Design the plate that carries half of a linear motor's magnet track and closes the magnetic circuit behind it. Sixteen magnets, 20 mm along × 38 mm across × 7 mm high, are bonded on in one row at 21 mm pitch with alternating poles, and the pitch must run on across the joint to an identical plate. The plate lies on a flat aluminium floor that reaches 34 mm to each side of the centreline. Measured from the plate's middle, 11 mm screw recesses in that floor lie at x = −118, −100, −18 and 82 mm under one plate and at x = 118, 100, 18 and −82 mm under the other, all at y = ±25 mm, and must stay open. A coil unit 54 mm wide passes 14 mm above the floor. It pulls upwards with about 580 N over a length of 180 mm and pushes along the track with up to 225 N. The air is dry workshop air; 800 plates are needed a year.

The plate must carry flux, so it is mild steel. Half a magnet's flux, about 1 T over 10 mm, turns along the plate. At 6 mm thickness that makes 1 × 10 / 6 = 1.7 T, still below saturation.

The length is 16 × 21 = 336 mm. The end magnets then stop 0.5 mm short of each end, and the 1 mm gap between magnets continues over the joint.

The screw recesses begin at y = 19.5 mm, so the plate is only 38 mm wide there. Four pairs of ears reach out to 28.5 mm between the recesses and take M3 screws at y = ±24 mm, clear of the magnets. If only two pairs carry the pull, each screw sees 580 / 4 = 145 N, which is little for M3.

The outline is laser-cut, with 2.5 mm radii at the ears' roots. The holes are drilled, and nickel plating keeps rust off.

The part in CadQuery (millimetres):

```python
"""Magnet plate."""

import cadquery as cq

BOTH = (-1, 1)
CLEAR = {2: 2.4, 2.5: 2.9, 3: 3.4, 4: 4.5, 5: 5.5, 6: 6.6}  # ISO 273 medium clearance holes


def pair(*values):
    return sorted(s * v for v in values for s in BOTH)


def grid(xs, ys):
    return [(x, y) for x in xs for y in ys]


POLE, POLES_A_PLATE = 21, 16
MAGNET_W = 38
PLATE_L, PLATE_T = POLE * POLES_A_PLATE, 6
EAR_X, EAR_Y, EAR_W = pair(2.5 * POLE, 7.5 * POLE), 24, 9


def ear_corner(edge):
    c = edge.Center()
    return abs(abs(c.y) - MAGNET_W / 2) < 0.01 and abs(c.x) < PLATE_L / 2 - 1


ears = (
    cq.Workplane("XY")
    .pushPoints([(x, 0) for x in EAR_X])
    .slot2D(2 * EAR_Y + EAR_W, EAR_W, 90)
    .extrude(PLATE_T)
)

plate = (
    cq.Workplane("XY")
    .box(PLATE_L, MAGNET_W, PLATE_T, centered=(True, True, False))
    .union(ears)
    .edges("|Z")
    .filter(ear_corner)
    .fillet(2.5)
    .faces(">Z")
    .workplane(origin=(0, 0, PLATE_T))
    .pushPoints(grid(EAR_X, pair(EAR_Y)))
    .hole(CLEAR[3])
)

result = plate
```
